- Sets the distance between the outer rings of two angular-contact bearings that carry a robot's forearm.
- The bearings, 70 × 100 × 16, stand back to back in a 99.96 mm bore, 40 mm apart from face to face.
- A second spacer stands between the inner rings and turns with the forearm. Its collar is 90 mm across and is kept in line by this part while the forearm is pressed in.
- The difference in length between the two spacers changes the preload directly.
- The outer rings are open from about Ø90.4.
- Preload estimated at 6 kN when cold.
- Dropped into the warm housing by hand. Runs in oil.
- 1,500 a year.

Length is what counts here. The ring is 40 mm long and is ground together with the spacer for the inner rings, so that both have one length. The preload then comes from the grip of the bearing seats alone, not from a machining error.

The outside is 99.8 mm, 0.16 mm under the bore, so it drops in by hand. The bore is 91 mm. That leaves 0.5 mm round the inner spacer's collar: enough to turn freely, and close enough to hold it in line while the forearm goes in.

Between its chamfers each end has π / 4 × (99.2² − 91.6²) = 1,140 mm², so 6 kN presses with only 5 MPa. Mild steel is therefore sufficient.

It is turned from thick tube, and only the end faces are ground.

CAD program (CadQuery, mm):

```python
"""Tube spacer."""

import cadquery as cq

PILOT_H = 6
BEARINGS = {"71914": (70, 100, 16)}
HOUSE_FRONT = 178
TUBE_BEARING, TUBE_SHOULDER, NOSE_SPIGOT = BEARINGS["71914"], 91, PILOT_H
TUBE_BEARINGS_X = (100, HOUSE_FRONT - NOSE_SPIGOT - TUBE_BEARING[2])

TUBE_SPAN = TUBE_BEARINGS_X[1] - TUBE_BEARINGS_X[0] - TUBE_BEARING[2]
SPACERS = {  # bore, outside, length
    "Tube spacer": (TUBE_SHOULDER, 99.8, TUBE_SPAN),
}


def ring(inside, outside, length, edge=0.3):
    return (
        cq.Workplane("XY")
        .circle(outside / 2)
        .circle(inside / 2)
        .extrude(length)
        .edges("%CIRCLE")
        .chamfer(edge)
    )


result = ring(*SPACERS["Tube spacer"])
```
